- The part stiffens the front edge of a steel deck on which the rollers of a turning bale table run.
- Deck: 8 mm plate, its underside the height datum. Rollers pass 34 mm behind its front edge.
- Side members: two tubes 70 mm high under the deck, their inner faces 536 mm apart at the front edge. They converge forward at 13° each. Their undersides rest on the ground.
- A drive chain passes through the part's plane, with strands 105 mm to each side of the middle. Each strand is 19 mm high and 15 mm wide, centred 24 mm below the datum. Slack strands swing sideways.
- Load: up to 6 kN from one roller pair, anywhere along the edge.
- Mud, water and crop juice.
- 300 needed a year.

A free plate edge with 6 kN rolling beside it needs depth below it. I stand a 5 mm S355 plate on edge under the deck, laser cut, and weld it to the deck and both side tubes. The deck then acts as its top flange.

It is 536 mm long and 66 mm high. It stops 4 mm above the tubes' undersides, so the tubes meet the ground and the rib's edge doesn't.

The chain has to go through, so there are two slots, 70 mm long and 34 mm high, centred within 1 mm of the strands. They leave 6 mm or more above and below the chain and about 24 mm at each side for a swinging slack strand. Under each slot a 24 mm strip remains as the rib's lower flange, and the round slot ends avoid sharp corners.

The ends are cut square. Against tubes at 13° that opens a gap of only 1.2 mm across the plate's thickness, which the weld fills.

The model, in CadQuery:

```python
"""Deck rib, drawn flat: x runs across the deck, y up from the side tubes' undersides. The deck's underside, the height datum, is at y = 70."""

from math import cos, radians, tan
import cadquery as cq

SIDES = (-1, 1)  # right, left
CRADLE_TUBE = (40, 70, 4)
LIGHT = 5
SIDE_Y = 381
SIDE_TAPER = 13
CRADLE_TOP = CRADLE_TUBE[1]
DECK_FRONT = 400
CHAIN_Z = 46


def side_y(x, out=0):
    """Distance from the deck's middle to a side tube, at x forward of the table's axis: to the tube's middle line, or to a line so far outside it."""
    return SIDE_Y - x * tan(radians(SIDE_TAPER)) + out / cos(radians(SIDE_TAPER))


half = side_y(DECK_FRONT, -CRADLE_TUBE[0] / 2)
windows = [(s * 105, CHAIN_Z - 1) for s in SIDES]

result = (
    cq.Workplane("XY")
    .moveTo(0, (4 + CRADLE_TOP) / 2)
    .rect(2 * half, CRADLE_TOP - 4)
    .pushPoints(windows)
    .slot2D(36 + 34, 34)
    .extrude(LIGHT)
)
```
